We need the upper surface of a survey aircraft's left wing. Measure in mm: x aft from the root leading edge, y outward from the aircraft's centre, z from the chord plane.

The panel runs from y 120 to 1,500. The trailing edge is straight at x 250, and the leading edge curves back from x 0 to x 194 at the tip. The surface rises to about z 18 at the root. A rigid core supports it nearly everywhere, and a matching lower surface meets it at the chord plane.

An aileron fills x 200 to 250 between y 180 and 1,255 and needs 1 mm of play at each end. A motor nacelle at y 473 needs a way for leads and two cheeks through the leading edge, 18 wide.

The spar stops at y 940. There the two surfaces must carry 8 N m at 3.5 g. The wing stands in full sun. Build 60 a year.

Since a core backs it, the skin can be very thin, and over 1.4 m of wing each tenth of a millimetre counts in mass. I use ASA, which stands sunlight, formed in a hollow tool so that the outside is true.

The wall is 0.5 mm. At y 940 the surface ahead of the aileron is about 148 mm wide and the wing about 18 mm deep on average: 8,000 / (0.5 x 148 x 18) = 6 MPa. Strength is no problem; buckling in hot sun is, and that depends on the bond to the core.

The skin ends at the chord plane, so it opens fully downward and lifts out of the tool. The aileron's opening and the nacelle's notch, 18 mm wide and 16 mm deep, are routed after forming. The opening runs from y 179 to 1,256, and its inner corners have a radius of 2 mm, the cutter's own.

CAD program (CadQuery, mm):

```python
"""Left upper skin. Outward is -y here: the panel runs from y = -120 to y = -1500."""

import math
import cadquery as cq

SKIN_BOND = 0.18  # glue line on the free side and the rim of a formed skin
CHORD, ROOT_Y, TIP_Y = 250, 120, 1500
SWEEP_RUN, SWEEP_POWER = 1420, 1.8  # the leading edge curves back to a straight trailing edge
WING_SKIN, EDGE_HALF = 0.5, 1.1
WING_STATIONS = (*range(ROOT_Y, 1381, 60), 1420, 1450, 1470, 1487, TIP_Y)
HINGE_X = 200
WEB_X, WEB_HALF, WEB_CAMBER = 193, 5.1, 2.2  # the section keeps its depth along the hinge spar
AILERON_FROM = 180
AILERON_TO = 1255
END_GAP = 1
ROUTER_R = 2
LEAD_NOTCH = (18, 16)  # in the leading edge, inside the nacelle
MOTOR_Y = 473
cos = lambda degrees: math.cos(math.radians(degrees))


def window(xs, ys, r):
    """A cutter with rounded corners between the given limits."""
    return (
        cq.Workplane("XY")
        .box(abs(xs[1] - xs[0]), abs(ys[1] - ys[0]), 60)
        .edges("|Z")
        .fillet(r)
        .translate((sum(xs) / 2, sum(ys) / 2, 0))
    )


def closed_face(y, points, *corners):
    """The face between a curve and straight lines from its end through the corners back to its start."""
    outline = cq.Workplane("XZ", origin=(0, y, 0)).spline(points, parameters=list(range(len(points))))
    for corner in corners:
        outline = outline.lineTo(*corner)
    return cq.Face.makeFromWires(outline.close().val())


def thickness(f):
    """Half thickness of a four-digit aerofoil with a slimmer rear, at the share f of its chord."""
    return 5 * (0.2969 * math.sqrt(f) - 0.126 * f - 0.3516 * f**2 + 0.2843 * f**3 - 0.1036 * f**4) * (1 - f * f / 2)


def camber(f):
    return 1 - ((f - 0.4) / (0.4 if f < 0.4 else 0.6)) ** 2


def surface_points(lead, chord, height, inset):
    """Points on one side of an aerofoil, from the nose to the end of its chord, moved inward by inset."""
    at = lambda f: cq.Vector(lead + chord * f, height(f))
    points = [(lead + inset, 0)]
    for k in range(1, 13):
        f = 1 - cos(7.5 * k)
        way = (at(f) - at(f - 1e-5)).normalized()
        point = at(f) + cq.Vector(way.y, -way.x) * inset
        x, z = point.x, point.y
        if inset > 0 and f < 0.2:  # a nose that is sharper than the inset
            x, z = max(x, lead + inset + 0.7 * chord * f), max(z, 0.4 * height(f))
        points.append((lead + chord - inset if k == 12 else x, z))
    return points


def leading_edge(y):
    return CHORD * (1 - math.sqrt(1 - (max(y - ROOT_Y, 0) / SWEEP_RUN) ** SWEEP_POWER))


def wing_side(y, inset=0):
    """(x, z) along the upper surface."""
    lead = leading_edge(y)
    chord = CHORD - lead
    share = max((WEB_X - lead) / chord, 0.6)
    depth, arch = min(WEB_HALF / thickness(share), 0.125 * chord), min(WEB_CAMBER / camber(share), 0.02 * chord)
    height = lambda f: arch * camber(f) + depth * thickness(f) + EDGE_HALF * f + 0.4 * math.sqrt(f) * (1 - f) ** 2
    return [(x, z + SKIN_BOND / 2) for x, z in surface_points(lead, chord, height, inset)]


def wing_half(inset=0, skirt=0, past=0):
    """The right wing above its chord plane; a skirt runs on beyond that plane, and past beyond the root."""
    sections = []
    for station in WING_STATIONS:
        y = {ROOT_Y: ROOT_Y - past, TIP_Y: TIP_Y - inset}.get(station, station)
        points = wing_side(station, inset)
        lean = skirt / 10
        corners = [(points[-1][0] + lean, SKIN_BOND / 2 - skirt)]
        if skirt:
            corners.append((points[0][0] - lean, SKIN_BOND / 2 - skirt))
        sections.append(closed_face(y, points, *corners).outerWire())
    return cq.Workplane(obj=cq.Solid.makeLoft(sections))


# What is routed out of the skin: aileron and lead notch
aileron = window((HINGE_X, CHORD + 10), (AILERON_FROM - END_GAP, AILERON_TO + END_GAP), ROUTER_R)
notch_x = leading_edge(MOTOR_Y)
lead_notch = window(
    (notch_x - LEAD_NOTCH[1], notch_x + LEAD_NOTCH[1]),
    (MOTOR_Y - LEAD_NOTCH[0] / 2, MOTOR_Y + LEAD_NOTCH[0] / 2),
    2 * ROUTER_R,
)

piece = wing_half().cut(wing_half(WING_SKIN, 1, 1)).cut(aileron).cut(lead_notch)

result = piece.mirror("XZ")
```
